Operators put the control pendant down with one hand while watching a pane of glass. Give it a place on the right side of the machine's post, a flat upright steel plate 12 mm thick and 95 mm wide from front to rear. The pendant's middle comes 31 mm behind the plate's front edge.

The pendant is 190 × 100 × 35 mm and weighs 0.73 kg, with a holding magnet in its back. It should lie with its long side sloping 49° from level, keys facing up and to the rear, and its lead at the lower end. The lead is 6 mm thick, and its centre is 29.5 mm above the pendant's back. It must not be pinched or need threading.

The machine drives over rough site floors and stands in the rain. 150 a year.

The magnet settles the material: the holder must be steel, and mild S235 bends well. It is one strip of 3 mm sheet, laser-cut, bent twice and welded by its edge to the post, then painted. The post is narrower than the tray: the weld takes the lower 125 mm or so of the floor's edge and the root of the lower lip. The upper 75 mm of the floor and the upper lip stand free in front of the post, which 3 mm sheet allows under a pendant of 0.73 kg.

The floor of the tray lies under the pendant's back. At 49° the pendant would slide, so the lower end is turned up as a lip that carries its weight. That lip rises 24.5 mm from the floor. The underside of the lead is at 26.5 mm, so it passes over the lip with 2 mm to spare and the pendant lifts straight out. The upper lip rises 42.5 mm.

Between the lips there are 198 mm for the 190 mm pendant, enough to drop it in without looking. The tray is 106 mm wide and open on its outer side, where rain runs off.

The part in CadQuery (millimetres):

```python
"""Pendant holder, drawn unsloped: x up the slope, y out of the tray's floor, z outward from the post. The origin is on the post's face, level with the middle of the pendant's length and thickness."""

import cadquery as cq

SHEET = 3
PENDANT_SIZE = (190, 100, 35)

HOLDER_HALF = PENDANT_SIZE[0] / 2 + SHEET / 2 + 4
HOLDER_WIDE = PENDANT_SIZE[1] + 6

# The section's outline, with y from the middle of the sheet's floor
outer = HOLDER_HALF + SHEET / 2
inner = HOLDER_HALF - SHEET / 2
outline = [
    (-outer, 26),
    (-outer, -SHEET / 2),
    (outer, -SHEET / 2),
    (outer, 44),
    (inner, 44),
    (inner, SHEET / 2),
    (-inner, SHEET / 2),
    (-inner, 26),
]

result = (
    cq.Workplane("XY", origin=(0, -(PENDANT_SIZE[2] + SHEET) / 2, 0))
    .polyline(outline)
    .close()
    .extrude(HOLDER_WIDE)
    # Inside of the bends, then outside
    .faces(">Y[1]")
    .edges("|Z")
    .fillet(SHEET)
    .faces("<Y")
    .edges("|Z")
    .fillet(2 * SHEET)
)
```
